Fifty million of these disposable tips a year, at half a cent each, carry up to 300 µl on a hand pipette, whose cone (4.75 mm across at its end, widening 0.07 mm per mm) seats 7 mm inside the mouth, our datum, with 0.04 mm of press on a 5.2 mm gauge bore and 30 N at most, while an ejector sleeve of 5.5 to 8 mm pushes on the mouth. Before use the tip hangs nose down in a 5.3 mm rack hole, with 42 mm clear below the deck and 24 mm above, and there takes pushes of 54 N, at worst 65 N; in use it reaches 34 mm down through a 5.5 mm opening and takes 0.2 N sideways. It must keep 8 mm of air below the cone, show 10, 100 and 200 µl, and survive ethanol, bleach and steam at 121 °C.

Clear medical polypropylene stands the steam and the liquids, and injection moulding suits the price. The tip is 59 mm long. Six ribs end square at 20.8 mm and hang it in the rack, leaving a 38.2 mm barrel no wider than 4.95 mm. Their ends are 6.7 mm across and bear on 2.29 mm²: 24 MPa at 54 N and 28 MPa at 65 N, under the yield of about 33. Ends 6.5 mm across would bear on only 1.96 mm² and reach the yield under the worst push.

A full-length taper fit would need too much push. Two round rings, 0.1 mm high to strip off the core, seal on the cone instead, backed by a supple wall of about 0.47 mm. A guide band near the mouth stops rocking, and a 16° ramp at the seat takes the excess of a hard push without wedging. 

Outside, nothing widens towards the nose, the 0.05 mm graduation steps included, so the cavity draws straight and leaves no lengthwise seam. The barrel wall is 0.39 mm, thinning to 0.25 mm round the 0.4 mm orifice.

The model, in build123d:

```python
"""Tip, drawn nose up, standing on its mouth. Heights run from the mouth towards the nose."""

from math import radians, tan
from build123d import *

LENGTH = 59
RIM_D, RIM_H = 7.4, 0.4  # takes the ejector, and fits a pitch of 9
COLLAR_D, COLLAR_Z, COLLAR_BLEND_R = 6.2, 3, 7
WAIST_D, WAIST_Z = 5.95, 5.5  # between the ribs: a supple wall, under 0.5, behind the sealing rings
STEP_D, STEP_Z = 5.8, 7.3  # the barrel where the collar ends
SHOULDER_D, SHOULDER_Z = 4.95, 20.8  # the barrel at the rib ends
NOSE_D, NOSE_Z = 3.6, 42.4
POINT_D, POINT_Z = 2.65, 50.2
END_D = 0.9
ORIFICE_D = 0.4
WALL = 0.39  # of the barrel, thinning along the last cone; it sets the volumes at the marks
GAUGE_D, TAPER, SOCKET_DEPTH = 5.2, 0.07, 10
CONE_PRESS = 0.04
FLARE_D, FLARE_R = 5.8, 2.5  # lead-in for a cone 0.5 off centre; it leaves the ejector a land of 0.8
GUIDE_ZS = (1.1, 1.5)  # band that just touches the seated cone and keeps the tip from rocking
SEAL_ZS = (4.5, 5.8)
SEAL_H, SEAL_R = 0.1, 1.2  # low and round, to strip off the core
RAMP_ZS = (6.8, 7.2)  # the relief's end: too steep to wedge, it takes the excess of a hard push
RIBS, RIB_FOOT_D, RIB_END_D = 6, 7, 6.7  # the ends bear the worst push into the rack, 65 N, at 28 MPa
RIB_END_T, RIB_R = 0.55, 0.12
RIB_DRAFT = 0.15  # of the shallow flanks, which shrink off the steel: the ribs stay slim behind the seal
RIB_SINK = 0.01  # their root fillets run out under the tube's skin
MARK_ZS = (25, 34.9, POINT_Z)  # graduations at 200, 100 and 10 µl
LEDGE = 0.05  # graduations and the collar's end are fine 45° steps that face the nose, so that they draw
TUBE = [(COLLAR_D / 2, COLLAR_Z), (WAIST_D / 2, WAIST_Z), (STEP_D / 2, STEP_Z),
        (SHOULDER_D / 2, SHOULDER_Z), (NOSE_D / 2, NOSE_Z), (POINT_D / 2, POINT_Z)]


def tube_r(z):
    """Outside radius of the tube at a height."""
    (r0, z0), (r1, z1) = next(cone for cone in zip(TUBE, TUBE[1:]) if z <= cone[1][1])
    return r0 + (r1 - r0) * (z - z0) / (z1 - z0)


def gauge_r(z):
    """Radius of the socket's gauge cone at a height."""
    return (GAUGE_D - TAPER * z) / 2


def ribs():
    """The drafted ribs on their hub, with rounded crests and roots."""
    with BuildPart() as star:
        for z in (RIM_H, WAIST_Z, STEP_Z, SHOULDER_Z):
            run = SHOULDER_Z - z
            across = RIB_END_D + (RIB_FOOT_D - RIB_END_D) * run / (SHOULDER_Z - RIM_H)
            with BuildSketch(Plane.XY.offset(z)) as section:
                Circle(tube_r(z) - RIB_SINK)
                with PolarLocations(across / 4, RIBS):
                    Rectangle(across / 2, RIB_END_T + 2 * run * tan(radians(RIB_DRAFT)))
                fillet(section.vertices(), RIB_R)
        loft(ruled=True)
    return star.part


def bore():
    """The passage from mouth to orifice: flare, guide band, sealing rings, ramp, barrel and nose."""
    guide = [(gauge_r(z) + CONE_PRESS / 2, z) for z in GUIDE_ZS]
    relief = [(gauge_r(z) + SEAL_H, z) for z in (SEAL_ZS[0], RAMP_ZS[0])]
    throat = [(gauge_r(z), z) for z in (RAMP_ZS[1], SOCKET_DEPTH)]
    barrel = [(tube_r(z) - WALL, z) for z in (SHOULDER_Z, NOSE_Z, POINT_Z)]
    with BuildPart() as passage:
        with BuildSketch(Plane.XZ):
            with BuildLine():
                RadiusArc((FLARE_D / 2, 0), guide[0], FLARE_R)
                Polyline(*guide, *relief, *throat, *barrel, (ORIFICE_D / 2, LENGTH), (0, LENGTH), (0, 0), (FLARE_D / 2, 0))
            make_face()
            with Locations(*[(gauge_r(z) + SEAL_R, z) for z in SEAL_ZS]):
                Circle(SEAL_R, mode=Mode.SUBTRACT)
        revolve(axis=Axis.Z)
    return passage.part


rim = (RIM_D / 2, RIM_H)
ledges = [(tube_r(z) + LEDGE, z - LEDGE) for z in (STEP_Z, *MARK_ZS)]
marks = [(tube_r(z), z) for z in MARK_ZS if z != POINT_Z]
outside = sorted(ledges + marks + TUBE, reverse=True)  # narrowing all the way to the nose
with BuildPart() as tip:
    with BuildSketch(Plane.XZ):
        with BuildLine():
            RadiusArc(rim, outside[0], COLLAR_BLEND_R)
            Polyline(*outside, (END_D / 2, LENGTH), (0, LENGTH), (0, 0), (RIM_D / 2, 0), rim)
        make_face()
    revolve(axis=Axis.Z)
    add(ribs())
    add(bore(), mode=Mode.SUBTRACT)

result = tip.part
```
